In a small outrunner motor, twelve magnets need something round them that holds them against spin and closes their magnetic circuit. The magnets weigh 0.036 g each, are 2.5 mm tall and 0.75 mm thick, and are glued in on an outer diameter of 12.76 mm. From their lower ends as datum, the rotor's top has a 12.83 mm spigot (±0.009 mm) from 2.1 to 3.4 mm, notched up to 2.5 mm for the magnets' upper ends, with a flange above it that stops this part; a fixed circuit board lies 0.9 mm below the datum. The motor reaches 83,600 rpm unloaded and 2.6 mN m, in damp air. Yearly need: 200,000.

The magnetic circuit rules out aluminium, so this is steel: free-cutting 11SMnPb30, turned from tube in one chucking and plated against damp.

The bore is 12.8 mm, which gives the magnets a thin glue line and grips the spigot with 0.03 mm, or 0.012 to 0.048 mm over both tolerances. The wall is 0.6 mm. I estimate 1.8 T in it, to be confirmed by test.

Spin loads the ring lightly. At 83,600 rpm each magnet pulls outward with about 17 N (0.036 g at 6 mm radius). Twelve of them put some 14 MPa of hoop stress in the 0.6 x 3.8 mm section, and the ring's own mass adds about 27 MPa. The ring runs from 0.4 mm below the magnets up to the flange and so stays 0.5 mm clear of the board. Its upper edges have 0.1 mm chamfers, the inner one to lead the spigot in.

CAD program (FreeCAD, mm):

```python
"""Rotor ring. The magnets' lower ends, the brief's datum, lie at z = 3.5."""

import FreeCAD as App
import Part
from FreeCAD import Vector

BELL_D = 14
BELL_BORE = 12.8
RING_FROM = 3.1
RING_TO = 6.9
RING_BREAK = 0.1


def make_rotor_ring():
    base = Vector(0, 0, RING_FROM)
    wall = Part.makeCylinder(BELL_D / 2, RING_TO - RING_FROM, base)
    bore = Part.makeCylinder(BELL_BORE / 2, RING_TO - RING_FROM, base)
    ring = wall.cut(bore)
    top_edges = [e for e in ring.Edges if abs(e.CenterOfMass.z - RING_TO) < 1e-4]
    return ring.makeChamfer(RING_BREAK, top_edges)


result = make_rotor_ring()
Part.show(result)
```
